This is the right side plate of a pasta machine's ravioli head; the left one mirrors it. Positions are (back, up) in mm from midway between the two forming-roller axes.

- Roller bushes: 22 mm seats at (±15.75, 0), each loaded with up to 750 N.
- Tie rods, M6 with 10 mm nuts: (−33.5, −15.5), (38.8, 5), (±34, 38).
- Cover standoffs, 4.2 mm: (±24.5, 26).
- Tongue rivets, 3 mm: (36.2, −5.8), (46.8, 15.9).
- Hopper: a 5 mm catch hole at (0, 15.5); its lugs rest at height 49.5, reaching 4 mm outward.
- Trays: barbs 12 mm wide and 1.4 mm high at (±17, −16.2).
- End cover: 0.6 mm sheet, its edge 2.6 mm outside the plate's inner face, to be hidden at the joint.
- The machine's frame lies behind a line through (33, −25) that leans back 32° from vertical.
- In full view, wiped clean. 50,000 a year.

The hopper needs a ledge and the cover's edge needs hiding, so the plate is a shallow pan with a 5 mm rim turned outward. The rim also stiffens it, and lets 1.2 mm DC01 steel do. A bush presses on its seat with 750 / (22 × 1.2) = 28 MPa, and 9.5 mm of metal remains between the two seats.

The rear edge follows the frame's slope, 1 mm in front of it. The front edge stands at −44 mm and the bottom at −25 mm, which keeps the lowest tie-rod nut on flat metal, clear of the 3.2 mm bend.

Rod holes are 6.2 mm. The windows for the tray barbs are 12.8 x 1.5 mm.

The rim is drawn first, and all holes are then pierced in one stroke, so the draw cannot shift the rollers' spacing. Tumbling, polishing and chrome finish the visible rim.

The model, in OpenSCAD:

```openscad
/*
Head plate right.

x runs back, y up and z outward from the plate's inner face; they are the machine's y, z and x.
The point midway between the forming-roller axes, (0, 0) in the brief, lies here at (-73, 123).
*/

$fn = 96;
eps = 0.01;

PLATE_T = 1.2;
PLATE_R = 3.2;
RIM = 5;
STANDOFF_D = 4.2;
ROD_HOLE = 6.2;
RIVET_HOLE = 3.1;
SLANT = 32;
SLANT_Y = -40;
HEAD_BOTTOM = 98;
HEAD_TOP = 172.5;
HEAD_FRONT = -117;
UP_SLANT = [0, sin(SLANT), cos(SLANT)];

function slant_y(z) = SLANT_Y + (z - HEAD_BOTTOM) * tan(SLANT);

// The point [y, z] that lies so far behind the slant and so far up it.
function on_slant(behind, up) = [
    SLANT_Y + behind * UP_SLANT[2] + up * UP_SLANT[1],
    HEAD_BOTTOM - behind * UP_SLANT[1] + up * UP_SLANT[2]
];

// The centre of a corner of radius r at height z that touches the slanted edge.
function slant_corner(z, r) = [slant_y(z) - 1 - r / cos(SLANT), z];

HEAD_R = 12;
HEAD_TIP_R = 25;
// corners of the plate: [centre, radius]
HEAD = [
    [[HEAD_FRONT + HEAD_R, HEAD_BOTTOM + HEAD_R], HEAD_R],
    [slant_corner(HEAD_BOTTOM + HEAD_R, HEAD_R), HEAD_R],
    [slant_corner(HEAD_TOP - HEAD_TIP_R, HEAD_TIP_R), HEAD_TIP_R],
    [[HEAD_FRONT + HEAD_R, HEAD_TOP - HEAD_R], HEAD_R]
];
BUSH_D = 22;
TONGUE_RIVETS = [on_slant(-7.5, 18), on_slant(-10, 42)];
TONGUE_ROD = on_slant(-11, 28.5);
NIP_Y = -73;
FORMING_Z = 123;
TIMING_MODULE = 1.75;
TIMING_TEETH = 18;
FORMERS = [for (side = [-1, 1]) [NIP_Y + side * TIMING_MODULE * TIMING_TEETH / 2, FORMING_Z]];
IDLERS = [for (side = [-1, 1]) [NIP_Y + side * 34, 161]];
HEAD_RODS = concat([[-106.5, 107.5], TONGUE_ROD], IDLERS);
HEAD_SCREWS = [for (side = [-1, 1]) [NIP_Y + side * 24.5, 149]];
STRIPPER_IN = 7;
STRIPPER_OUT = 27;
STRIPPER_MIDDLE = (STRIPPER_IN + STRIPPER_OUT) / 2;
ARM_W = 12;
BARB_Z = 106.8;
BARB_H = 2;
BARB_R = 0.5;
CATCH_Z = 138.5;
CATCH_D = 5;

// The plate's rounded block, drawn in by inset at the sides and the floor.
module block(inset, top) {
    hull()
        for (corner = HEAD) {
            r = corner[1];
            translate(corner[0])
                // 2 degree facets, so that the slanted side meets them at a vertex
                rotate_extrude($fn = 180)
                    polygon(concat(
                        [[0, inset]],
                        [for (a = [-90 : 7.5 : 0])
                            [r - PLATE_R, PLATE_R] + (PLATE_R - inset) * [cos(a), sin(a)]],
                        [[r - inset, top], [0, top]]
                    ));
        }
}

// a shallow pan with rounded corners, open outward (+z)
module pan() {
    difference() {
        block(0, RIM);
        block(PLATE_T, RIM + eps);
    }
}

module barb_slot() {
    offset(r = BARB_R)
        square([ARM_W + 0.8 - 2 * BARB_R, BARB_H - 0.5 - 2 * BARB_R], center = true);
}

difference() {
    pan();

    translate([0, 0, -eps])
        linear_extrude(PLATE_T + 2 * eps) {
            // round openings in the floor
            for (opening = [
                [HEAD_RODS, ROD_HOLE],
                [FORMERS, BUSH_D],
                [HEAD_SCREWS, STANDOFF_D],
                [TONGUE_RIVETS, RIVET_HOLE],
                [[[NIP_Y, CATCH_Z]], CATCH_D]
            ])
                for (place = opening[0])
                    translate(place)
                        circle(d = opening[1]);

            // slots for the barbs of the stripper arms
            for (side = [-1, 1])
                translate([NIP_Y + side * STRIPPER_MIDDLE, BARB_Z])
                    barb_slot();
        }
}
```
